Each cutting head of a mower hangs behind a frame bracket on two parallel links, one 44 mm above the other, and rises over humps while staying level. Design the link. Measure rearward from its front pivot.

- Pivot axes 115 mm apart. Bracket and head both have upright cheeks, 90 mm over their outsides; the link reaches round them.
- At each of the four pivots: an 8 mm shoulder screw, a plain bush 10 mm outside with a 1 mm flange, and a 1.2 mm washer against the cheek.
- The bracket ends at 10 mm; the head's motor housing begins at 77 mm.
- A 15 mm rubber buffer, 45 mm back, meets the upper link from above to end its travel.
- Swing: 18° down to 13.5° up.
- Loads: 420 N pull when the head hits a stump; 50 N sideways at the rear pivots.
- Wet grass. 4,800 a year.

Two separate bars would let the head rack sideways, so both sides and a bridge are one piece: 3 mm stainless 304, cut by laser and bent to a U.

The inner faces are 95.4 mm apart. That leaves room on each side for the washer, the bush's flange and 0.5 mm of play, which takes up the scatter of two bent parts. The 10 mm seats are reamed in line after bending, so that the bushes don't bind.

The bridge runs from 16 to 64 mm. It clears the bracket and the motor housing, and it lies under the rubber buffer.

The sides are 16 mm high. Beside a bush 6 × 3 mm remains, so half the 420 N pull gives 12 MPa. The side load governs: if one side takes all 50 N, 51 mm behind the bridge, the stress is 2,550 / 24 = 106 MPa, half the yield strength.

CAD program (CadQuery, mm):

```python
"""Arm. From its pivot on the frame at the origin along +y."""

import cadquery as cq

SIDES = (1, -1)  # left, right
ARM = 115
ARM_T = 3
ARM_H = 16
ARM_WEB = (16, 64)
CHEEK_X = 45
PIVOT_WASHER, BUSH_PLAY = 1.2, 0.5  # each pivot's shoulder seats on a steel washer; the play beside the bush's flange takes up two bent widths
BUSH_GAP = PIVOT_WASHER + BUSH_PLAY + 1
BUSH = (8, 10, 4, 15)


def bridge(width, height, r):
    """A block over the length of the web, its two upper edges rounded."""
    return (
        cq.Workplane("XY", origin=(0, ARM_WEB[0], 0))
        .box(width, ARM_WEB[1] - ARM_WEB[0], height, centered=(True, False, False))
        .edges("|Y and >Z")
        .fillet(r)
    )


x, top = CHEEK_X + BUSH_GAP + ARM_T / 2, ARM_H / 2 + ARM_T * 1.5

arm = bridge(2 * x + ARM_T, top + ARM_T / 2, 2 * ARM_T).cut(
    bridge(2 * x - ARM_T, top - ARM_T / 2, ARM_T)
)
for s in SIDES:
    arm = arm.union(
        cq.Workplane("YZ", origin=(s * x, ARM / 2, 0))
        .slot2D(ARM + ARM_H, ARM_H)
        .extrude(ARM_T / 2, both=True)
    )

bores = (
    cq.Workplane("YZ")
    .pushPoints([(0, 0), (ARM, 0)])
    .circle(BUSH[1] / 2)
    .extrude(2 * x, both=True)
)

result = arm.cut(bores)
```
